Design the removable cup that holds molten gold, silver or copper, at up to 1,600 °C and 1e-6 mbar, in the water-cooled copper hearth of an electron-beam evaporator; 2,000 are needed a year, without special tooling. Taking the centre of the pocket's flat floor as datum, the cup's outside must follow a cone 15° from the vertical axis that measures 44.5 mm across, to the sharp corner, at a height of 21.1 mm, where the cup must end to clear a cover plate; the pocket adds a small side clearance. It must hold at least 15 cc to the brim, lead the 250 mA beam current down into the copper, let a frozen slug out, and survive both a 100 N pinch across its top and daily handling without shedding chips.

The cup has to conduct, stand 1,600 °C and not be wetted by the three metals, which points to fine-grained, purified graphite. It is turned dry from rod, since its pores would hold coolant, and needs no tooling.

The inside is a cone parallel to the outside, so the wall is even and the slug has 15° of draft. Treated as a pinched ring, a 2.8 mm wall sees about 27 MPa at 100 N, against 45 MPa for a good grade; 2 mm comes out at about 54, over that limit, while 4 mm would leave only 14.5 cc. The floor rests on copper, so 2.3 mm is enough, and the cup holds 16.9 cc. Its underside stays flat and bare to pass the current.

Sharp graphite chips, so both rim edges and the foot are rounded to 0.8 mm. The inner corner has 0.5 mm, which a boring tool with a 0.4 mm nose can cut.

CAD program (CadQuery, mm):

```python
"""Liner."""

from math import cos, radians, tan
import cadquery as cq

TOP_D = 44.5
HEIGHT = 21.1
TAPER = 15  # degrees from the axis: too wide to lock in the pocket
WALL = 2.8
FLOOR = 2.3  # plain and flat underneath
EDGE_R = 0.8  # on the rim, since sharp graphite chips; the same on the foot
CORNER_R = 0.5  # between floor and inner wall
SLOPE = tan(radians(TAPER))
BASE_D = TOP_D - 2 * HEIGHT * SLOPE
MOUTH_D = TOP_D - 2 * WALL / cos(radians(TAPER))
DEPTH = HEIGHT - FLOOR
FLOOR_D = MOUTH_D - 2 * DEPTH * SLOPE

liner = (
    cq.Workplane("XZ")
    .polyline([(0, 0), (BASE_D / 2, 0), (TOP_D / 2, HEIGHT), (MOUTH_D / 2, HEIGHT),
               (FLOOR_D / 2, FLOOR), (0, FLOOR)])
    .close()
    .revolve(360, (0, 0, 0), (0, 1, 0))
    .faces("<Z or >Z").edges().fillet(EDGE_R)
    .edges(cq.selectors.NearestToPointSelector((0, 0, FLOOR))).fillet(CORNER_R)
)

result = liner
```
